If a phase ever touches the motor's housing, this part has to carry the fault current to the plug's earth contact. Heights count from the top of a bare aluminium boss on the housing, in millimetres.

- Boss: 6 wide, tapped M3 right through. The stator's iron lies 5 below its top and must not be touched.
- A serrated washer, 0.4 thick, lies on the boss.
- A plastic socket is lowered over the part later. Its hole is 5.5 wide, up to 1.7; above that the space is open to a rim at 6.4, which nothing may pass.
- The plug's contact takes a round pin of 1.5.
- The phase pins end at 5.1. Earth must make at least 1 earlier and break as much later.
- It has to be tightened from above and resist shaking.
- Needed: 50,000 a year.

One solid piece from boss to plug avoids a wire and a crimp in the safety path. It is cold headed from C260 brass, which conducts well and forms easily, then thread rolled and gold plated.

The lower end is an M3 stud that reaches 4.5 below the boss's top, 0.5 short of the stator. Under the head a short neck of 2.68 is left plain, the blank's diameter before rolling.

A hexagon, 4.5 across flats and 1.2 high, takes a spanner and presses on the serrated washer, which bites into bare metal and keeps the stud from working loose. Its corners measure 5.2, so the socket's 5.5 hole drops over it.

The pin above is 1.5 thick with a tapered tip and ends at 6.3. That is 1.2 above the phases, so earth leads, and 0.1 below the rim.

The part in CadQuery (millimetres):

```python
"""Earth pin. z = 0 is the hexagon's underside, on the washer, 0.4 above the boss's top.

PIN_TOP, where the phase pins end, counts from the housing's flat, 3 below the boss's top.
"""

import math
import cadquery as cq

PIN_D = 1.5
PIN_TOP = 8.1
EARTH_BOSS_H = 3
EARTH_THREAD_L = 4.5
EARTH_HEX = (4.5, 1.2)
EARTH_LEAD = 1.2
LOCK_WASHER_T = 0.4


def section(corners):
    """Half a section (radius, z), to be revolved about z."""
    return cq.Workplane("XZ").polyline(corners).close()


EARTH_SEAT = EARTH_BOSS_H + LOCK_WASHER_T


def pin_tip(d, top):
    return [(d / 2, top - 0.4 * d), (d / 4, top), (0, top)]


EARTH_TIP, EARTH_NECK_D, EARTH_RUN_OUT = -LOCK_WASHER_T - EARTH_THREAD_L, 2.68, 0.5
EARTH_PIN = [(PIN_D / 2, EARTH_HEX[1]), *pin_tip(PIN_D, PIN_TOP + EARTH_LEAD - EARTH_SEAT)]

pin = section(
    [
        (0, EARTH_TIP),
        (1.5, EARTH_TIP),
        (1.5, -EARTH_RUN_OUT),
        (EARTH_NECK_D / 2, -EARTH_RUN_OUT),
        (EARTH_NECK_D / 2, EARTH_HEX[1]),
        *EARTH_PIN,
    ]
).revolve(360, (0, 0, 0), (0, 1, 0))
hexagon = cq.Workplane("XY").polygon(6, EARTH_HEX[0] / math.cos(math.pi / 6)).extrude(EARTH_HEX[1])

result = pin.union(hexagon)
```
